A rolling fork ends its travel against rubber buffers, and each buffer's steel angle bracket needs a firm seat on a cross-member of the track. The cross-member is a hollow section, 75 mm wide with a wall of only 3.2 mm. The bracket is 60 mm wide; two M8 screws, 30 mm apart across the travel, hold its 16 mm thick foot, and they stand over the cross-member's centre line. The buffer pushes along the travel with up to about 5 kN, 75 mm above the seat. The track's edge is 33 mm to one side of the bracket's centre line. Each machine has four such places, which makes 240 seats a year.

An M8 thread in a 3.2 mm wall would have under three turns, and the buffer's push tries to tip the bracket: 5 kN × 75 mm = 375 N m. So a pad is welded on to hold the threads. It is 12 mm thick, or 1.5 times the screw's diameter.

Its width of 60 mm matches the bracket and leaves 3 mm to the track. Along the travel it is 90 mm long, so it overhangs the 75 mm cross-member by 7.5 mm at each side. That leaves a ledge to weld under and spreads the load to the section's side walls.

The pad is cut by laser from S235 plate. The two holes are drilled and tapped in a jig, 30 mm apart.

The model, in CadQuery:

```python
"""Stop pad."""

import cadquery as cq

STOP_HOLES = 30
STOP_PAD = (60, 90, 12)

result = (
    cq.Workplane("XY")
    .box(*STOP_PAD, centered=(True, True, False))
    .faces(">Z")
    .workplane()
    .rarray(STOP_HOLES, 1, 2, 1)
    .hole(8)
)
```
